A plastic worm in the shoulder of a small robot arm is laid sideways into an open post, and this part closes its bearing. Take the worm's axis and the point under the wheel's axis as origin, in mm, with x along the worm toward its servo. The neck is Ø7.4 from x −6.2 to about −8, then comes a collar, Ø11 and 1.6 thick, which pushes up to 60 N either way and needs 0.3 of end float. The post holds the half below y 0; its matching groove ends at x −9.9. Lowered into the base, the post slides past a cover's edge at y 6.7. The arm's plate sweeps past at y 6.6, no lower than 1.2 above the worm's axis, the post's front is at x −12.8, and a wheel of radius 11 turns 15.5 above the worm. The post has solid ground for fixing from x −12.8 to 6, between 7 and 19 below the worm's axis. Above y 0 it leaves a recess for this part, open in front, which ends at x 4.3, 14.7 below the worm's axis and 7.4 above it. It runs greased, indoors; 200 a year.

Thrust decides this part: 60 N along the worm, shared with the post's half. I carry it on the two walls of a groove, 1.8 mm thick on the worm's side and 2.9 mm at the end. The groove is 1.9 mm wide for the 1.6 mm collar, which gives the float. The neck runs in half a Ø7.6 bore.

In side view the cap is an L. The upright covers neck and collar, and the foot runs under the worm, where there is ground for two screws 8.6 mm apart. Screws alone would let it creep under thrust, so each has a round seat that fits over a spigot on the post with 0.1 mm a side.

It is 6.4 mm thick, which leaves 0.2 mm to the passing plate and 0.3 mm to the cover's edge. The screws have to pass that edge, so the heads are sunk 3.4 mm. A scoop of radius 11.4 mm clears the wheel. I print it in PLA on its outer face, with bore and groove open upward and free of support.

The model, in CadQuery:

```python
"""Worm cap. The far half of the shoulder worm's journal and thrust groove.
The point on the worm's axis under the wheel's axis lies at (-24.7, 0, 43.1); z is up"""

import cadquery as cq

RUN = 0.3  # gap between printed faces that move
SEAT = 0.2  # room round a part that lies in a pocket
PUSH = 0.1  # room a side in a spigot or key
PLAY = 0.1  # room a side in a journal
LEAD_IN = 0.4
CLEAR_D = 2.3
HEAD_D = 4.4
SPIGOT_D, SPIGOT_H = 4.6, 1.2  # centres two halves at each of their screws
SERVO_UP = 6.8
COLLAR_H = 4
COLLAR_TOP = SERVO_UP + COLLAR_H
GEAR_Z = COLLAR_TOP + RUN  # inner face of a gear on the spline
WORM_M, WORM_D, WHEEL_TEETH = 1, 11, 20
WORM_L = 12.4
JOURNAL_D, JOURNAL_L, THRUST_D, THRUST_T = 7.4, 1.8, 11, 1.6  # neck and thrust collar at the worm's free end
END_FLOAT = RUN  # of the collar in its groove, both as printed
WORM_END = WORM_L / 2 + JOURNAL_L + THRUST_T + END_FLOAT  # from the wheel's axis to the wall that the collar bears on
WORM_CENTRES = (WORM_D + WORM_M * WHEEL_TEETH) / 2
WORM_MID = GEAR_Z + WORM_L / 2  # from the servo's ears to the wheel's axis
WORM_ROOM = WORM_D / 2 + WORM_M + RUN
WHEEL_R = WORM_M * (WHEEL_TEETH / 2 + 1)
WHEEL_ROOM = WHEEL_R + 0.4
LID_FRONT = -37.5
SHOULDER_X, SHOULDER_Z = -24.7, 58.6
FAR_Y = 6.6
ARM_WEB = 3
POST_FAR = FAR_Y - SEAT
WORM_Z = SHOULDER_Z - WORM_CENTRES
CAP_Z, CAP_REAR, CAP_SCREWS = (28.5, 50.4), -20.5, [(-33.3, 32.6), (-24.7, 32.6)]  # the cap over the shoulder worm's collar
SHOULDER_SERVO = cq.Plane(origin=(SHOULDER_X + WORM_MID, 0, WORM_Z), xDir=(0, 0, 1), normal=(0, -1, 0))  # y runs along the worm


def screw_seat(points, sunk, through):
    """Counterbore and clearance hole for a pan head."""
    far = cq.Workplane("XZ", origin=(0, POST_FAR, 0)).pushPoints(points)
    return far.circle(CLEAR_D / 2).extrude(through).union(
        cq.Workplane("XZ", origin=(0, POST_FAR, 0)).pushPoints(points).circle(HEAD_D / 2).extrude(sunk)
    )


def spigot_seat(x, z):
    """A round pocket from the near face, with a chamfered mouth."""
    r, depth = SPIGOT_D / 2 + PUSH, SPIGOT_H + SEAT
    return (
        cq.Workplane("XY", origin=(x, 0, z))
        .polyline([(0, 0), (r + RUN, 0), (r, RUN), (r, depth), (0, depth)])
        .close()
        .revolve(360, (0, 0), (0, 1))
    )


def wheel_room():
    """Room for the wheel, with a chamfered mouth at the far face."""
    return (
        cq.Workplane("XY", origin=(SHOULDER_X, 0, SHOULDER_Z))
        .polyline([(0, 0), (WHEEL_ROOM, 0), (WHEEL_ROOM, POST_FAR - LEAD_IN), (WHEEL_ROOM + LEAD_IN, POST_FAR), (0, POST_FAR)])
        .close()
        .revolve(360, (0, 0), (0, 1))
    )


def worm_room():
    """The journal for the worm's neck, and the groove whose two walls take its thrust either way."""
    neck = GEAR_Z + WORM_L
    groove = neck + JOURNAL_L
    end = WORM_MID + WORM_END
    bore_r, groove_r = JOURNAL_D / 2 + PLAY, THRUST_D / 2 + PLAY
    return (
        cq.Workplane(SHOULDER_SERVO)
        .polyline([(0, neck), (bore_r + RUN, neck), (bore_r, neck + RUN), (bore_r, groove),
                   (groove_r, groove), (groove_r, end), (0, end)])
        .close()
        .revolve(360, (0, 0), (0, 1))
    )


def cap_outline():
    """Where the worm cap is let into the post's far side."""
    neck, low = SHOULDER_X - WORM_L / 2, WORM_Z - WORM_ROOM
    return [(LID_FRONT, CAP_Z[0]), (CAP_REAR, CAP_Z[0]), (CAP_REAR, low), (neck, low),
            (neck, CAP_Z[1]), (LID_FRONT, CAP_Z[1])]


cap = (
    cq.Workplane("XZ")
    .polyline(cap_outline())
    .close()
    .extrude(-POST_FAR)
    .cut(wheel_room())
    .cut(worm_room())
    .cut(screw_seat(CAP_SCREWS, POST_FAR - ARM_WEB, POST_FAR))
)
for x, z in CAP_SCREWS:
    cap = cap.cut(spigot_seat(x, z))

result = cap
```
